A robot's forearm telescopes. This part is its fixed outer member, in which a 25 mm tube slides 200 mm in and out.

Lengths are measured forward from the elbow's axis:
- At the elbow it sits in a block with a 32.1 mm bore, from −22 to 22. Four M4 screws come through the block's sides, left and right, at −13 and 13, into a plug inside the tube.
- That plug holds a gear motor 22 mm in diameter.
- In front, a guide block with the same bore ends at 321. An M5 screw on each side, at 314, passes through to a bush inside. The right one, the key screw, goes on into a slot in the sliding tube and keeps it from turning.
- Piston and bush are turned to suit the bore, with 0.35 mm of play.

At full reach, with 1 kg in the hand, it is bent by 22 N m where it leaves the elbow block. Every gram counts at the shoulder. Two are made a year.

The blocks fix the outside at 32 mm, and the 22 mm motor with its plug has to fit inside. A wall of 1.5 mm leaves a 29 mm bore, which gives the plug about 3 mm of wall.

It is also strong enough. The section modulus is π (32⁴ − 29⁴) / (32 × 32) = 1,047 mm³, so 22 N m makes 21 MPa. If that moment acted along the whole free length, the front end would sag about 0.8 mm.

I use drawn 6063 tube, since its bore is smooth and round enough to slide in as it comes. It is sawn to 343 mm, from the back of the elbow block to the front of the guide block.

The only other work is drilling in a jig: four 4.1 mm holes for the M4 screws and two of 5.1 mm for the M5. All lie inside the blocks, away from the bent length. Black anodising protects the surface.

The model, in FreeCAD:

```python
"""Outer tube."""

import FreeCAD as App
import Part
from FreeCAD import Vector

BLOCK_X = 22
BLOCK_W = 40
BLOCK_SCREWS = (-13, 13)
OUTER_D = 32
TUBE_WALL = 1.5
GUIDE_X = -321
GUIDE_T = 14
GUIDE_Z = 22


def bores(shape, places, diameter, depth):
    for origin, way in places:
        shape = shape.cut(Part.makeCylinder(diameter / 2, depth, origin, -way))
    return shape


PLUG_SCREWS = [(Vector(side * BLOCK_W / 2, 0, z), Vector(side, 0, 0)) for side in (-1, 1) for z in BLOCK_SCREWS]
GUIDE_SCREWS = [(Vector(side * GUIDE_Z, 0, -GUIDE_T / 2), Vector(side, 0, 0)) for side in (-1, 1)]  # from the outer tube's end; they pin block, tube and bush, and the right one is the key screw


def round_tube(outside, wall, start, end):
    base = Vector(0, 0, start)
    outer = Part.makeCylinder(outside / 2, end - start, base)
    inner = Part.makeCylinder(outside / 2 - wall, end - start, base)
    return outer.cut(inner)


tube = round_tube(OUTER_D, TUBE_WALL, -BLOCK_X, -GUIDE_X)
tube = bores(tube, PLUG_SCREWS, 4.1, BLOCK_W / 2)
tube = bores(tube, [(Vector(0, 0, -GUIDE_X) + origin, way) for origin, way in GUIDE_SCREWS], 5.1, GUIDE_Z)

result = tube
Part.show(result)
```
